- Last gear of a transfer switch's motor drive. It runs loose on the main shaft and pushes a dog that is fixed there, so a hand can turn the shaft without the motor.
- Datum: main shaft axis; along it, the face of a circlip behind the wheel. The dog's rear face is 12.4 mm in front.
- A bronze bush, 16 mm bore, 18.04 mm outside and 12 mm long, carries the wheel.
- The push comes from a hardened dowel, 10 x 20 mm, at 21 mm radius. It must overlap the dog by 8 mm.
- Mating pinion: 12 teeth, module 1.5, 20°, shift +0.3, centre distance 40.5 mm.
- A frame plate stands 33.3 mm from the axis.
- Motion: 189° each way at 126°/s, 5,000 changeovers.
- Torque: 36 N m rated, 90 N m in a jam.
- Grease-lubricated, to 50 °C; 1,500 wheels a year.

At 40.5 mm between centres and module 1.5 the pair has 54 teeth, so the wheel has 42. It is a plain disc, turned, drilled and hobbed in 42CrMo4, because a jam puts 90 N m / 31.5 mm = 2.9 kN on its teeth.

The profile shift of −0.3 balances the pinion's. It also brings the tip diameter down to 65.1 mm, which just clears the frame plate, by 0.8 mm.

The wheel is 12 mm wide, as long as its bush, and has 0.4 mm of end play between circlip and dog. An 18 mm bore takes the bush as a press fit.

The dowel's hole is 9.98 mm, also a press fit, and goes right through. It leaves 3.2 mm of steel below the tooth roots. The dowel sits in 11.7 mm of it and stands out 8.3 mm toward the dog. In a jam it carries 90 N m / 21 mm = 4.3 kN about 10 mm from the middle of its seat. With that tilt the pressure at the hole's mouth reaches about 230 N/mm².

The model, in CadQuery:

```python
"""Clutch wheel."""

from math import acos, cos, degrees, radians, sin, tan
import cadquery as cq


def polar(r, angle):
    a = radians(angle)
    return r * cos(a), r * sin(a)


PRESS = 0.02
SHAFT_D = 16
FINAL = dict(module=1.5, wheel=42, width=12)
SHIFT = 0.3
BACKLASH = 0.05
WHEEL_BUSH = SHAFT_D + 2
CLUTCH_PIN, CLUTCH_PIN_R = 10, 21


def teeth(module, count, shift, z):
    """A spur gear's outline at height z, 20 degree involute, with a tooth on +x."""
    pitch = module * count / 2
    base, tip, root = pitch * cos(radians(20)), pitch + module * (1 + shift), pitch - module * (1.25 - shift)
    involute = lambda r: degrees(tan(acos(base / r)) - acos(base / r))
    half = 90 / count + degrees((shift * module * tan(radians(20)) - BACKLASH / 2) / pitch) + involute(pitch)
    foot = max(base, root)
    flank = [(r, half - involute(r)) for r in (foot + (tip - foot) * k / 4 for k in range(5))]
    foot_angle = flank[0][1]
    step = 360 / count

    gear = cq.Workplane("XY", origin=(0, 0, z)).moveTo(*polar(root, -foot_angle))
    for i in range(count):
        middle = i * step
        rising = [polar(r, middle - angle) for r, angle in flank]
        falling = [polar(r, middle + angle) for r, angle in reversed(flank)]
        gear = (
            gear.lineTo(*rising[0])
            .spline(rising[1:], includeCurrent=True)
            .threePointArc(polar(tip, middle), falling[0])
            .spline(falling[1:], includeCurrent=True)
            .lineTo(*polar(root, middle + foot_angle))
            .threePointArc(polar(root, middle + step / 2), polar(root, middle + step - foot_angle))
        )
    return gear.close()


result = (
    teeth(FINAL["module"], FINAL["wheel"], -SHIFT, 0)
    .extrude(FINAL["width"])
    .faces(">Z")
    .workplane(origin=(0, 0, 0))
    .hole(WHEEL_BUSH)
    .faces(">Z")
    .workplane(origin=(0, CLUTCH_PIN_R, 0))
    .hole(CLUTCH_PIN - PRESS)
)
```
